- Hollow shaft that joins a motor's rotor to the cam of a strain wave gear, in a robot joint.
- Datum: its front end, against the cam; sizes run rearward.
- Cam: four M3 threads on Ø33, screws driven from behind.
- Front bearing: bore 40; its last 2 mm, from 0 to 2, are free for this part.
- Rotor: bore 51, from 2.5 to 27.5, bonded.
- Rear bearing: bore 45, from 29 to 35.
- Brake hub: bore 45 with two flats 44.1 apart, from 35 to 51. Encoder ring: bore 45, from 51 to 54.
- Inside, a Ø25 output tube turns a hundred times slower. Its bearing, 25 × 42 × 9, sits from 41.5 to 50.5 and is bonded.
- 3000 rpm; motor 2.4 N m, brake 2.5 N m.
- Yearly need: 800.

Two bearings nearly fill the rear end: one of 45 mm bore outside, one of 42 mm diameter inside. That leaves a wall of 1.5 mm, and 1.0 mm under the brake's flats. The flats are therefore only 0.5 mm deep, and the material is 7075-T6, which is strong for its weight and adds little inertia at 3000 rpm.

The part is turned from bar, so its seats share one axis, then drilled and given its flats on the mill. A 7 mm front wall takes the four M3 screws; the Ø41 bore behind it lets their heads, 38.5 across the outside of the ring, and the driver through. The wall's own bore of 25.6 clears the output tube by 0.3 all round.

Outside, a collar of Ø53 stops the rotor, and a Ø47 step behind it touches only the rear bearing's inner ring.

CAD program (CadQuery, mm):

```python
"""Large rotor carrier. Its front end, the brief's datum, lies at z = 79.5; z runs rearward."""

import cadquery as cq

LEAD_IN = 0.3
SLIP = 0.04  # off the shaft of a slip fit or bonded seat
BOND = 0.02
BEARING_FIT = 0.01
BRAKE_FLAT = 0.5  # depth of the two flats that drive the brake's hub
SHIM = 0.5  # picked 0.02 thicker than the hub stands over its bearing ring
MOTOR_RECESS = 3.5
WASHER_FITTED = 1
ENCODER_RING, ENCODER_GAP, READER = 3, 1, (4, 4, 1)

# bearings are (bore, outside, width), screw rings (size, length, count, circle)
plate, cap_thickness, disc_thickness = 7, 6.5, 4.5
roller = (60, 90, 13)
spline_width, cup_length = 14, 24
rotor_bore, stack = 51, 23
front_bearing, rear_bearing, tube_bearing = (40, 52, 7), (45, 55, 6), (25, 42, 9)
standoff = 20
rotor_screws = (3, 12, 4, 33)

# z runs from the output face back to the drive board
cap_z = plate + 0.5
roller_z = cap_z + cap_thickness
roller_end = roller_z + roller[2]
disc_z = roller_end + SHIM
cup_z = disc_z + disc_thickness
spline_z = cup_z + cup_length
floor_z = spline_z + spline_width
front_bearing_z = floor_z + MOTOR_RECESS + 1
front_bearing_end = front_bearing_z + front_bearing[2]
carrier_z = front_bearing_end - 2
stack_z = front_bearing_end + 0.5
rotor_end = stack_z + stack + 2
rear_bearing_z = rotor_end + 1.5
washer_z = rear_bearing_z + rear_bearing[2]
brake_z = washer_z + WASHER_FITTED
board_z = brake_z + standoff
shaft_end = board_z - READER[2] - ENCODER_GAP
encoder_z = shaft_end - ENCODER_RING
tube_bearing_z = encoder_z - 0.5 - tube_bearing[2]
rotor_screw_seat = carrier_z + 7

front_r = front_bearing[0] / 2
shoulder_r = front_r + 1.5
rotor_r = (rotor_bore - SLIP) / 2
rim_r = rotor_bore / 2 + 1
rear_shoulder_r = rear_bearing[0] / 2 + 1
rear_r = (rear_bearing[0] + BEARING_FIT) / 2
tube_r = (tube_bearing[0] + 0.6) / 2
bore_r = (tube_bearing[1] - 1) / 2
tube_bearing_r = (tube_bearing[1] + BOND) / 2

# The closed outline of the turned piece, with a chamfer on each standing corner that has room for one
outline = [
    # outside, rearward
    (front_r - LEAD_IN, carrier_z),
    (front_r, carrier_z + LEAD_IN),
    (front_r, front_bearing_end),
    (shoulder_r, front_bearing_end),
    (shoulder_r, stack_z),
    (rotor_r - LEAD_IN, stack_z),
    (rotor_r, stack_z + LEAD_IN),
    (rotor_r, rotor_end),
    (rim_r - LEAD_IN, rotor_end),
    (rim_r, rotor_end + LEAD_IN),
    (rim_r, rotor_end + 1 - LEAD_IN),
    (rim_r - LEAD_IN, rotor_end + 1),
    (rear_shoulder_r, rotor_end + 1),
    (rear_shoulder_r, rear_bearing_z),
    (rear_r, rear_bearing_z),
    (rear_r, shaft_end - LEAD_IN),
    (rear_r - LEAD_IN, shaft_end),
    # inside, forward
    (tube_bearing_r + LEAD_IN, shaft_end),
    (tube_bearing_r, shaft_end - LEAD_IN),
    (tube_bearing_r, tube_bearing_z),
    (bore_r, tube_bearing_z),
    (bore_r, rotor_screw_seat),
    (tube_r + LEAD_IN, rotor_screw_seat),
    (tube_r, rotor_screw_seat - LEAD_IN),
    (tube_r, carrier_z + LEAD_IN),
    (tube_r + LEAD_IN, carrier_z),
]

carrier = cq.Workplane("XZ").polyline(outline).close().revolve(360, (0, 0), (0, 1))

brake_flats = rear_bearing[0] - 2 * BRAKE_FLAT
flat_x = brake_flats / 2 + BRAKE_FLAT
flats = (
    cq.Workplane("XY", origin=(0, 0, washer_z))
    .pushPoints([(flat_x, 0), (-flat_x, 0)])
    .box(2 * BRAKE_FLAT, rear_bearing[0], standoff, centered=(True, True, False))
)

size, _, count, circle = rotor_screws
screw_holes = (
    cq.Workplane("XY", origin=(0, 0, carrier_z))
    .polarArray(circle / 2, 0, 360, count)
    .circle((size + 0.2) / 2)
    .extrude(rotor_screw_seat - carrier_z)
)

result = carrier.cut(flats).cut(screw_holes)
```
